- Keeps two ball bearings (4 × 9 × 4 mm each) in a housing that opens downward; the lower one lies flush with the housing's face. Origin: the bearing axis, mm.
- The inner ring, 5.6 mm across, turns with a 6 mm lead screw that passes through. The outer ring's face runs from 7.5 to 9 mm.
- The screw can pull down with 37 N.
- M2 threads in the housing: (6, 7.5) and (-6, -7.5).
- Two motor screws with 3.8 mm heads must come out past it at (0, 8.5) and (0, -8.5).
- A 3 mm stop pin strikes it from below at (-7.5, -11), with solid housing behind.
- The housing's face spans x from -13 to 9.2 and y from -14 to 13.3. The corner left of x = 3 and beyond y = 8 holds a connector and stays open.
- Five a year.

This is a flat cover with holes, so it is laser-cut from 1 mm stainless 304, which also takes the stop pin's blows better than aluminium.

The centre hole is 7.6 mm. It clears the turning ring and the screw, and still laps 0.7 mm over the outer ring all round.

Under 37 N the sheet bends between its two screws, which lie 9.6 mm from the axis. The load enters on the ring, so the moment is about 18.5 × 7 = 130 N mm. Beside the hole 16.3 mm of width remains, and the stress is 130 / (16.3 × 1² / 6) = 48 MPa, against a yield of about 200.

The outline follows the housing's face and reaches left to x = -9.5, which puts sheet over the whole stop pin. One motor screw gets a 4.2 mm hole. The other lies at the connector's corner, so its hole runs out into that cut-out.

The part in CadQuery (millimetres):

```python
"""Bearing retainer. The bearing axis stands at LIFT, (0.5, 23.5), not at the origin; the upper face, z = 1, lies against the housing."""

import cadquery as cq

CLEAR = {1.6: 1.8, 2: 2.2, 2.5: 2.9, 3: 3.4}
CBORE = {2: 4.2}
RAIL_X = 23.5
STEPPER_PCD = 17
LIFT = (0.5, 23.5)
HOUSING_R = 37
HOUSING_FRONT = 9.5
FACET = [(4, HOUSING_FRONT), (9.7, 13.7)]
LIFT_CLEAR_D = 7.6
NOTCH = (3.5, 31.5)
RETAINER_T, RETAINER_LEFT, RETAINER_SCREWS = 1, -9, [(6.5, 31), (-5.5, 16)]
WINDOW_R = 2.7

LIFT_MOTOR_SCREWS = [(LIFT[0], LIFT[1] + STEPPER_PCD / 2), (LIFT[0], LIFT[1] - STEPPER_PCD / 2)]


def housing_outline():
    return (
        cq.Workplane("XY")
        .polyline([
            (RETAINER_LEFT, HOUSING_FRONT),
            *FACET,
            (RAIL_X, FACET[1][1]),
            (RAIL_X, HOUSING_R),
            (RETAINER_LEFT, HOUSING_R),
        ])
        .close()
        .extrude(RETAINER_T)
        .edges("|Z")
        .edges(cq.selectors.NearestToPointSelector((*FACET[1], RETAINER_T / 2)))
        .fillet(5.2)
        .intersect(cq.Workplane("XY").circle(HOUSING_R).extrude(RETAINER_T))
    )


def notch_outline():
    return (
        cq.Workplane("XY")
        .box(25, 15, RETAINER_T, centered=False)
        .edges("|Z")
        .fillet(WINDOW_R)
        .translate((NOTCH[0] - 25, NOTCH[1], 0))
    )


retainer_width = cq.Workplane("XY", origin=(RETAINER_LEFT, 0, 0)).box(
    FACET[1][0] - RETAINER_LEFT, 2 * HOUSING_R, RETAINER_T, centered=False
)

retainer = (
    housing_outline()
    .intersect(retainer_width)
    .cut(notch_outline())
    .faces(">Z")
    .workplane(origin=(0, 0, RETAINER_T))
    .tag("top")
    .pushPoints([LIFT])
    .hole(LIFT_CLEAR_D)
    .workplaneFromTagged("top")
    .pushPoints(RETAINER_SCREWS)
    .hole(CLEAR[2])
    .workplaneFromTagged("top")
    .pushPoints(LIFT_MOTOR_SCREWS)
    .hole(CBORE[2])  # the motor's screws come out past it
)

result = retainer
```
